- Closes the underside of a sewer crawler's sealed hull, slides over debris and carries the motor electronics. 200 a year.
- Datum: the joint face; x from the hull's middle, y rearward from the front axle.
- Hull: 66 mm wide, opening 46 mm wide from y 53 to 204, with a sealing cord in its own groove 1.8 mm outside that edge. M3 threads at x ±28.6, y 51, 90, 127, 172, and at x ±14, y 210.
- Grit chutes open forward of y 47; cover no more than 2 mm of them. The tail joint is at y 218.
- Circuit board: 43 x 140 mm, centred at y 132, 1.6 mm thick, 2.7 mm holes at x ±17.5, y 78, 142.5, 197.
- Five soft heat pads, 10 x 10 x 4.5 mm, lie under the board and need about 10 percent squeeze.
- 1 bar from either side; wet grit outside.

The cover must seal, spread heat and take scraping, so it is milled from 6061-T6 and anodised. The hull holds the seal's groove, which leaves this joint face flat.

At 1 bar the plate spans 49.6 mm between the seal's long sides. With 3.5 mm thickness the stress is 0.75 x 0.1 x 49.6² / 3.5² = 15 MPa, and it bows about 0.03 mm, little beside the cord's squeeze. The pressure puts 767 N on ten screws, 77 N each.

Six bosses, 6 mm across, hold the board 4 mm up, which squeezes the 4.5 mm pads by 11 percent. Their M2.5 threads are blind and stop about 0.9 mm short of the outside, so no screw opens a leak.

The M3 holes are countersunk, so no screw head catches on a pipe joint. The plate runs from y 45 to 216, over 2 mm of the chutes, the most allowed.

The plate's ends could catch too: it stands 3.5 mm below the hull, and the 0.5 mm chamfer of its lower rim alone would leave a 3 mm upright face at front and rear. So its underside slopes straight across both ends, 3 mm up over the last 2.5 mm, which leaves 0.5 mm upright. The slopes stop 0.14 mm short of the countersinks; a plate 1 mm shorter at each end would have only 1.6 mm for them.

The model, in build123d:

```python
"""Belly cover. Skid plate, which carries the drive board

z points up and is measured from the axles, so the joint face lies at z = -29.5.
"""

from build123d import *

PITCH = {1.6: 0.35, 2: 0.4, 2.5: 0.45, 3: 0.5, 4: 0.7, 5: 0.8, 6: 1}
CLEAR = {1.6: 1.8, 2: 2.2, 2.5: 2.7, 3: 3.4, 4: 4.5, 5: 5.5, 6: 6.6}
SUNK_HEAD = 6.72  # ISO 10642 M3
LEAD = 0.5  # chamfer of the lower rim
HALF_W = 33
HALF_H = 29.5
DECK_Y = (45, 216)
BELLY_T = 3.5
END_SLOPE = (2.5, 3)  # of the underside, at front and rear: length and rise
DECK_SCREWS = [(s * 28.6, y) for y in (51, 90, 127, 172) for s in (1, -1)] + [(14, 210), (-14, 210)]
DRIVE_BOARD_Y = 132
DRIVE_BOARD_HOLES = [(x, y) for x in (17.5, -17.5) for y in (65, 10.5, -54)]
BOARD_BOSS = 4
UP = (0, 0, 1)
DOWN = (0, 0, -1)
LEFT = (1, 0, 0)
ON = (Align.CENTER, Align.CENTER, Align.MIN)


def spot(x, y, z, way=UP, first=None):
    """A place whose z axis points along way, and whose x axis points along first."""
    return Plane((x, y, z), x_dir=first or (LEFT if way[2] else UP), z_dir=way).location


def turned(*outline, mode=Mode.ADD):
    """Revolves a closed outline of (diameter, z) about the z axis of each active location."""
    add(Solid.revolve(Face(Wire.make_polygon([(d / 2, 0, z) for d, z in outline])), 360, Axis.Z), mode=mode)


def hole(*steps):
    """Cuts a stepped hole of (diameter, depth) at each active location."""
    closed = [(0, steps[0][1]), *steps] + ([(0, steps[-1][1])] if steps[-1][0] else [])
    turned(*[(d, -depth) for d, depth in closed], mode=Mode.SUBTRACT)


def tapped(d, depth):
    """A blind thread, with two pitches of tap drill beneath it."""
    core, end = d - PITCH[d], depth + 2 * PITCH[d]
    hole((d, 0), (d, depth), (core, depth), (core, end), (0, end + 0.3 * core))


def countersunk(depth):
    hole((SUNK_HEAD, 0), (CLEAR[3], (SUNK_HEAD - CLEAR[3]) / 2), (CLEAR[3], depth))


def rounded(width, height, radius, at=(0, 0)):
    with BuildSketch(mode=Mode.PRIVATE) as outline:
        with Locations(at):
            RectangleRounded(width, height, radius)
    return outline.sketch


DECK = (2 * HALF_W, DECK_Y[1] - DECK_Y[0], 4, (0, sum(DECK_Y) / 2))

with BuildPart() as belly:
    with BuildSketch(Plane.XY.offset(-HALF_H)):
        add(rounded(*DECK))
    extrude(amount=-BELLY_T)
    chamfer(belly.edges().group_by(Axis.Z)[0], LEAD)
    with BuildSketch(Plane.YZ):  # both ends slope, so that they don't catch on a pipe joint
        (run, rise), bottom = END_SLOPE, -HALF_H - BELLY_T
        for s, y in zip((1, -1), DECK_Y):
            Polygon(*[(y - s * run, bottom + 2 * rise), (y - s * run, bottom - rise), (y + 2 * s * run, bottom - rise)][::s], align=None)
    extrude(amount=HALF_W, both=True, mode=Mode.SUBTRACT)
    with Locations(*[(x, DRIVE_BOARD_Y + y, -HALF_H) for x, y in DRIVE_BOARD_HOLES]):
        Cylinder(3, BOARD_BOSS, align=ON)
        with Locations((0, 0, BOARD_BOSS)):
            tapped(2.5, 5.1)
    with Locations(*[spot(x, y, -HALF_H - BELLY_T, DOWN) for x, y in DECK_SCREWS]):
        countersunk(BELLY_T)

result = belly.part
```
